Sheet for the core of a servo rotor, sized about the shaft axis.
- Two equal stacks, each 44.8 mm long, sit end to end on a shaft seat of 25.032 mm. The seat has a keyway 6 mm wide and 1.6 mm deep.
- Each stack carries eight flat-backed magnets, 19 mm wide, 3.5 mm thick in the middle and 1.2 mm at the edges. Their crowns must lie at 28 mm radius, and they must be located sideways for bonding.
- The magnets of one stack must stand 7.5° from those of the other, to cancel cogging.
- Peak torque 18 N m; 3,000 rpm; about 120 °C.
- An aramid band is drawn over the magnet crowns, so nothing may stand above the magnets.
- 2.56 million a year, 256 in each rotor.

I want one die for both stacks. The eight flats are turned 3.75° from the tongue in the bore, so a stack that is turned over stands 7.5° from the other. M270-35A sheet of 0.35 mm gives 128 sheets in 44.8 mm, and a progressive die suits millions of pieces.

The flats lie 49 mm apart, which puts the crowns at 24.5 + 3.5 = 28 mm. Ribs between them leave seats 19.1 mm wide. They rise about 1.1 mm along the magnets' edges, just under the 1.2 mm edge, so the band never touches them.

The 25 mm bore presses on the shaft with 0.032 mm of interference. A tongue 5.96 mm wide and 1.45 mm high fits the keyway without touching its floor. It sets the angle and backs up the press fit under peak torque. Reliefs beside it keep the punched corners clear of the shaft.

The part in CadQuery (millimetres):

```python
"""Rotor lamination."""

import cadquery as cq

CORE_BORE = 25
CORE_KEYWAY_W = 6
SHEET_T = 0.35
POLES = 8
SKEW = 7.5
CORE_FLATS = 49
CORE_D = 54.6
TONGUE_H, TONGUE_PLAY, TONGUE_RELIEF, PUNCH_CORNER = 1.45, 0.04, 1.2, 0.25
MAGNET_W = 19
MAGNET_T = 3.5
MAGNET_PLAY = 0.1
POLE_ANGLE = SKEW / 2  # off the tongue, so that a stack that is turned over stands skewed to the other


def rotor_rim():
    """Eight flats, with ribs between them that locate the magnets."""
    magnets = (
        cq.Workplane("XY")
        .polarArray(CORE_FLATS / 2 + MAGNET_T, POLE_ANGLE, 360, POLES)
        .rect(2 * MAGNET_T, MAGNET_W + MAGNET_PLAY)
        .extrude(SHEET_T)
    )
    return (
        cq.Workplane("XY")
        .circle(CORE_D / 2)
        .extrude(SHEET_T)
        .cut(magnets)
        .edges("|Z")
        .fillet(PUNCH_CORNER)
    )


def rotor_bore():
    """The shaft's hole, with a tongue for its keyway."""
    tongue_w = CORE_KEYWAY_W - TONGUE_PLAY
    relief = (
        cq.Workplane("XY")
        .center(0, CORE_BORE / 2 - TONGUE_H)
        .rect(tongue_w + 2 * TONGUE_RELIEF, 2 * TONGUE_H + TONGUE_RELIEF)
        .extrude(SHEET_T)
    )
    tongue = (
        cq.Workplane("XY")
        .center(0, CORE_BORE / 2)
        .rect(tongue_w, 2 * TONGUE_H)
        .extrude(SHEET_T)
    )
    return (
        cq.Workplane("XY")
        .circle(CORE_BORE / 2)
        .extrude(SHEET_T)
        .union(relief)
        .cut(tongue)
        .edges("|Z")
        .filter(lambda e: e.Center().y > 1)
        .fillet(PUNCH_CORNER)
    )


result = rotor_rim().cut(rotor_bore())
```
